This piece closes the top of a gantry robot's column and carries the runway. Measured from the column's axis, the runway's 24 mm seat plate comes down on it with four M16x80 bolts, with nuts and 3 mm washers, at ±160 mm across and ±200 mm along. Two 12 mm dowels at ±160 mm across, on the centre line, stand 17 mm deep in it. Below is a 200 mm square tube with a 6 mm wall. The joint carries 5 kN downward and, in a hard stop, about 6 kN m along the runway. The seat plate measures 400 x 500 mm. The yearly need is 240.

The bolts stand 100 mm outside the tube's face, so this plate works in bending. The moment pulls each bolt of a pair with 6 / 0.4 / 2 = 7.5 kN. Over the full 400 mm width, a 29 mm plate then sees 27 MPa, even without help from gussets.

The dowels want the thickness too: their blind holes are 18 mm deep and still leave about 10 mm below. Seat, plate, washers and nut add up to 74 mm, which suits the 80 mm bolts.

I flame-cut it from 30 mm S235 to the seat's outline, 400 x 500 mm. Welding to the column distorts it, so 1 mm comes off the top afterwards, and only then are the 17.5 mm bolt holes drilled and the dowel holes reamed. A 160 mm square window inside the tube's bore saves 5.6 kg.

The model, in FreeCAD:

```python
"""Cap plate."""

import FreeCAD as App
import Part
from FreeCAD import Vector

CLEARANCE = {5: 5.5, 6: 6.6, 8: 9, 10: 11, 12: 13.5, 16: 17.5}
LEAD_IN = 0.5


def grid(xs, ys, z):
    return [Vector(x, y, z) for x in xs for y in ys]


def corners(x, y, z):
    return grid((-x / 2, x / 2), (-y / 2, y / 2), z)


def rounded_box(x, y, z, r):
    """A box centred on the z axis, standing on z = 0, with its upright edges rounded."""
    box = Part.makeBox(x, y, z, Vector(-x / 2, -y / 2, 0))
    upright = [e for e in box.Edges if abs(e.CenterOfMass.z - z / 2) < 1e-6]
    return box.makeFillet(r, upright)


FACE_STOCK = 1  # milled off the joint faces of cap and seat once they are welded on
CAP = (400, 500, 30 - FACE_STOCK)
PLATE_R = 5
COLUMN_WINDOW = (160, 160)
PIN_D = 12
PIN_DEPTH = 18

cuts = [rounded_box(*COLUMN_WINDOW, CAP[2], 30)]

# Clearance holes for the bolts
for p in corners(320, 400, 0):
    cuts.append(Part.makeCylinder(CLEARANCE[16] / 2, CAP[2], p))

# Blind reamed holes for the pins, with the drill's end below and a lead-in at the mouth
r = PIN_D / 2
down = Vector(0, 0, -1)
for p in grid((-160, 160), [0], CAP[2]):
    reamed = Part.makeCylinder(r, PIN_DEPTH, p, down)
    drilled = Part.makeCylinder(r - 0.1, PIN_DEPTH + 0.5, p, down)
    lead_in = Part.makeCone(r + LEAD_IN, r, LEAD_IN, p, down)
    cuts += [reamed, drilled, lead_in]

part = rounded_box(*CAP, PLATE_R)
for tool in cuts:
    part = part.cut(tool)

result = part.removeSplitter()
Part.show(result)
```
